- Floor of a small robot's body. Carries 4 kg at up to 3 g; battery and payload are 2.8 kg of that, in the middle.
- Datum: body centre, x rearward, y right, mm.
- Clamped between 60 mm wide cross tubes below (centred on x ±73.6) and edge tubes above, by M3 screws at x ±51.6/±95.6, y ±127/±151.
- M3 board supports at:
  - x 39/97/127, y ±50
  - x −98/−58, y ±36
  - x −97/−51, y −98/−54
  - x −94/−62, y 54/90
  - x 44/96, y ±63/±113
  - x −41, y ±16
  - x −15/35, y −104
- Resistor, M3: (22.9, 110.7), (−16.9, 89.3).
- Battery 50 x 150, centred; 20 mm straps at y ±45.
- Cables leave downward at (−33, ±106) in grommets for a 12 mm hole in 2 mm sheet.
- Room: side walls y ±160; corner posts beyond x ±103.7 and y ±131; rear wall x 145.
- 60 a year.

The deck is a flat plate with many holes, so I laser-cut it from 1.9 mm 5052-H32 sheet. That suits the grommets, and one program places every hole.

The sheet spans 87 mm between the cross tubes. Battery and payload at 3 g press with 82 N: 82 x 87 / 4 over a 150 mm wide strip gives 20 MPa, which is low for this alloy.

The main outline is 206 x 318 mm. It leaves 0.7 mm to the posts and 1 mm to the side walls. The supports at x = 127 lie beyond that, so a tongue 112 mm wide runs between the rear posts to x = 133.

Board supports are self-clinching standoffs in 4.2 mm holes, so no board needs a nut under the floor. Such a standoff needs 6 mm from its centre to the sheet's edge. A straight front edge at x = −103 would leave the two at x = −98 only 5 mm, so the edge could bulge there and they would hold less. The front edge therefore runs out to x = −104 from y = −42 to 42, as a 1 mm lip that gives them their 6 mm and is clear of the posts. Four slots, 25 x 3 mm, lie right beside the battery at x ±25.6, and the straps pull straight down on it. Outer corners have a 4 mm radius, except the lip's, which are square.

The model, in build123d:

```python
"""Deck."""

from build123d import *

M3_CLEAR = 3.4
CLINCH_HOLE = 4.2                 # self-clinching M3 standoffs
BODY_X = 150
PLATE_T = 5
POST_L = 41.275
POST_X = BODY_X - PLATE_T - POST_L / 2
CROSS_W = 60.325
CROSS_X = POST_X - POST_L / 2 - CROSS_W / 2
FRAME_BOLT_PITCH, FRAME_BOLT_Y = 44, (127, 151)
RAIL_L = 206
DECK_T, DECK_W, DECK_R = 1.9, 318, 4
FRAME_BOLTS = [(e * CROSS_X + d * FRAME_BOLT_PITCH / 2, s * y) for e in (-1, 1) for d in (-1, 1) for s in (-1, 1) for y in FRAME_BOLT_Y]
PCB_EDGE = 4
POWER_AT, POWER_SIZE, POWER_WING = (68, 0), (66, 108), 30    # power board: its middle, its size without the wing, and how far the wing runs on toward the rear
DECK_TONGUE = (POWER_AT[0] + POWER_SIZE[0] / 2 + POWER_WING + 2, POWER_SIZE[1] + 4)    # under that wing: its end, its width
CONTROL_AT, CONTROL_SIZE = (-78, 0), (48, 80)
DECK_LIP = (CONTROL_SIZE[0] / 2 + 2 - CONTROL_AT[0], CONTROL_SIZE[1] + 4)    # under that board's front: its reach, its width; it leaves the standoffs 6 to the edge
ADAPTER_AT, ADAPTER_SIZE = (-74, -76), (54, 52)
BUS_AT, BUS_SIZE = (-78, 72), (40, 44)
IMU_AT, IMU_SIZE = (-41, 0), (20, 40)
DRIVER_AT, DRIVER_SIZE = [(70, -88), (70, 88)], (60, 58)
SWITCH_AT, SWITCH_SIZE = (10, -104), (58, 30)
RESISTOR_AT = (3, 100)
RESISTOR_PITCH = (39.7, 21.4)
BATTERY_SIZE = (50, 150, 52)
STRAP_Y = 45
STRAP_T = 1.2
STRAP_SLOT = (22, 3)
STRAP_X = BATTERY_SIZE[0] / 2 + STRAP_T / 2
GROMMET_AT, GROMMET_HOLE = (-33, 106), 12


def corner_holes(size, at=(0, 0)):
    return [(at[0] + a * (size[0] / 2 - PCB_EDGE), at[1] + b * (size[1] / 2 - PCB_EDGE)) for a in (-1, 1) for b in (-1, 1)]


def end_holes(size, at=(0, 0)):
    """Two holes on the long middle line of a narrow module."""
    dx, dy = (size[0] / 2 - PCB_EDGE, 0) if size[0] > size[1] else (0, size[1] / 2 - PCB_EDGE)
    return [(at[0] + s * dx, at[1] + s * dy) for s in (-1, 1)]


POWER_HOLES = corner_holes(POWER_SIZE) + corner_holes(POWER_SIZE, (POWER_WING, 0))[2:]
STANDOFFS = [*[(POWER_AT[0] + x, POWER_AT[1] + y) for x, y in POWER_HOLES], *corner_holes(CONTROL_SIZE, CONTROL_AT), *corner_holes(ADAPTER_SIZE, ADAPTER_AT),
             *corner_holes(BUS_SIZE, BUS_AT), *[p for at in DRIVER_AT for p in corner_holes(DRIVER_SIZE, at)],
             *end_holes(IMU_SIZE, IMU_AT), *end_holes(SWITCH_SIZE, SWITCH_AT)]
RESISTOR_HOLES = [(s * RESISTOR_PITCH[0] / 2, s * RESISTOR_PITCH[1] / 2) for s in (-1, 1)]
RESISTOR_SCREWS = [(RESISTOR_AT[0] + x, RESISTOR_AT[1] + y) for x, y in RESISTOR_HOLES]

with BuildPart() as deck:
    with BuildSketch() as outline:
        Rectangle(RAIL_L, DECK_W)
        Rectangle(*DECK_TONGUE, align=(Align.MIN, Align.CENTER))
        fillet(outline.vertices(), DECK_R)
        Rectangle(*DECK_LIP, align=(Align.MAX, Align.CENTER))    # after the fillet, which is too large for its 1 mm steps
        with GridLocations(2 * STRAP_X, 2 * STRAP_Y, 2, 2):
            SlotOverall(STRAP_SLOT[0] + STRAP_SLOT[1], STRAP_SLOT[1], rotation=90, mode=Mode.SUBTRACT)
    extrude(amount=DECK_T)
    with Locations(*FRAME_BOLTS, *RESISTOR_SCREWS):
        Hole(M3_CLEAR / 2)
    with Locations(*STANDOFFS):
        Hole(CLINCH_HOLE / 2)
    with Locations(*[(GROMMET_AT[0], s * GROMMET_AT[1]) for s in (-1, 1)]):
        Hole(GROMMET_HOLE / 2)

result = deck.part
```
